Four of these go on every hob, 400,000 a year. The cook pushes one down and turns it; it must also pull off by hand for cleaning, and stay on in use.

Heights are from the hob's deck, in mm. The spindle is 5.94 thick with a flat 1.5 from its axis, 20 long, and ends at 26.5. It sinks 3.5 when pushed. Round it the deck has a collar against spills, 1.5 high, 33 wide at the top and 36 at its base. A rubber seal lies on the collar, 33 wide, with its top at 2.7. Marks on the deck start 23 from the axis and must stay visible. The next spindle is 61 away.

A steel disc, 29.5 x 0.5, with a pierced index line is glued on the face. A spring ring, 5 long and 9.5 inside when fitted, sprung 1 wider than it is free, is available for the grip. Hands may twist with 1.5 N·m. Expect heat from the burners, grease and detergents.

Heat and detergents next to a burner, and a hub that has to flex, lead me to PA6 with 30 per cent glass, injection-moulded. Walls are 2 mm, with four thin ribs between hub and shell.

The foot is 40 mm across, so it ends 3 mm inside the deck's marks, and the body narrows to about 32 mm for the fingers. At rest the foot stands 4.5 mm above the deck; pushed, 1 mm. It is 36 mm wide inside and passes over the collar with about 1 mm to spare, and over the seal with about 0.5 mm.

The socket is 19 mm deep and drafted, so it can't grip along its whole length. Three lands in its lowest 5 mm do that, 0.03 mm tight on the spindle. There the hub is slit, and the spring ring closes it. The slit ends after 13 mm, and the last 6 mm stay whole to take the twist on the flat. The hub's strength at 1.5 N·m is still to be tested.

On their own, the lands would lock the knob in its mould: they stand 0.23 mm proud of the socket above them, with square upper ends, and would hold the core. So an opening goes on upward from each land through hub and face, for a pin from the mould's other half; the disc hides the openings. At the lands, which are 1.4 mm wide, they are 1.46 mm wide, and they widen upward with 0.5° of draft. Outward they end there just behind the socket's wall, 3.2 mm from the axis and 1.73 mm at the flat. With the draft, that takes about 0.2 to 0.4 mm off the wall of the last 6 mm, which is at least 2 mm thick and has to bear the twist. The flat keeps its outer parts, where the twist bears. Inward the openings run into the hole in the hub's middle, so that even the thinnest pin is 0.86 mm thick at its tip. Between them the spindle's end still bears on the hub. The hub must be tested at 1.5 N·m with these openings in it.

A recess 0.5 mm deep takes the disc flush, and the black plastic shows through its index.

CAD program (CadQuery, mm):

```python
"""Knob. Heights are from its foot, which at rest stands 4.5 above the deck."""

import math

import cadquery as cq

KNOB_H = 27.5
KNOB_D = 32
KNOB_FOOT_D = 40
KNOB_WALL = 2
DISC_D = 29.5
DISC_T = 0.5
HUB_D, HUB_Z, HUB_SEAT, HUB_SLIT, RING_H = 9.5, 3, 19, 13, 5
SPINDLE_D = 5.94
SPINDLE_FLAT = 1.5


def turned(*profile):
    """A body of revolution about z from (radius, z) corners."""
    return cq.Workplane("XZ").polyline(profile).close().revolve(360, (0, 0, 0), (0, 1, 0))


def spindle(clearance):
    """The D outline of the spindle at the hub's open end, grown by the clearance."""
    radius, flat = SPINDLE_D / 2 + clearance, SPINDLE_FLAT + clearance
    y = math.sqrt(radius**2 - flat**2)
    return (
        cq.Workplane("XY", origin=(0, 0, HUB_Z))
        .moveTo(flat, y)
        .threePointArc((-radius, 0), (flat, -y))
        .close()
    )


r, foot, ceiling = KNOB_D / 2, KNOB_FOOT_D / 2, KNOB_H - DISC_T - KNOB_WALL

section = (
    cq.Sketch()
    .polygon([
        (foot - KNOB_WALL, 0),
        (foot, 0),
        (foot - 0.05, 2.8),
        (r + 1, 4.5),
        (r, KNOB_H),
        (DISC_D / 2 + 0.15, KNOB_H),
        (DISC_D / 2 + 0.1, KNOB_H - DISC_T),
        (0, KNOB_H - DISC_T),
        (0, ceiling),
        (r + 0.1 - KNOB_WALL, ceiling),
        (r + 1 - KNOB_WALL, 3),
        (foot - KNOB_WALL - 0.1, 1.2),
        (foot - KNOB_WALL, 0),
    ])
    .vertices(cq.selectors.BoxSelector((0, 2, -1), (foot + 1, 5, 1)))
    .fillet(1.5)
    .reset()
    .vertices(cq.selectors.NearestToPointSelector((r - KNOB_WALL, ceiling, 0)))
    .fillet(1)
    .reset()
    .vertices(cq.selectors.NearestToPointSelector((r, KNOB_H, 0)))
    .fillet(0.6)
    .reset()
)
knob = cq.Workplane("XZ").placeSketch(section).revolve(360, (0, 0, 0), (0, 1, 0))

hub = turned(
    (0, HUB_Z),
    (HUB_D / 2, HUB_Z),
    (HUB_D / 2, HUB_Z + RING_H),
    (HUB_D / 2 + 0.25, HUB_Z + RING_H),
    (HUB_D / 2 + 0.45, ceiling - 0.8),
    (HUB_D / 2 + 1.2, ceiling),
    (0, ceiling),
)
ribs = (
    cq.Workplane("XY", origin=(0, 0, ceiling))
    .workplane(invert=True)
    .polarArray(9.5, 0, 360, 4)
    .rect(11, 1.2)
    .extrude(8, taper=1)
)
knob = knob.union(hub).union(ribs)

core = turned((0, HUB_Z), (2.1, HUB_Z), (1.8, ceiling), (0, ceiling)).translate((-0.7, 0, 0))
knob = knob.cut(core)

# for the 6 x 4.5 spindle
knob = knob.cut(spindle(0.25).extrude(HUB_SEAT, taper=0.6))

# three lands grip it, only at the slit end that gives
lands = (
    cq.Workplane("XY", origin=(0, 0, HUB_Z))
    .polarArray(2.5, 0, 360, 3)
    .rect(2.4, 1.4)
    .extrude(RING_H)
    .cut(spindle(-0.03).extrude(RING_H))
)
knob = knob.union(lands)

# above each land, which would lock the core, an opening for a pin from the mould's other half
pins = (
    cq.Workplane("XY", origin=(0, 0, KNOB_H))
    .workplane(invert=True)
    .pushPoints([(1.3, 0)])  # at the flat
    .rect(1.2, 1.8)
    .polarArray(2.25, 120, 120, 2)
    .rect(2.25, 1.8)
    .extrude(KNOB_H - HUB_Z - RING_H, taper=0.5)
)
knob = knob.cut(pins)

# the spring ring closes the slit end; the whole end above it takes the torque
slit = cq.Workplane("XY", origin=(0, 0, HUB_Z)).rect(1.4, HUB_D + 2).extrude(HUB_SLIT, taper=1)
knob = knob.cut(slit)

result = knob
```
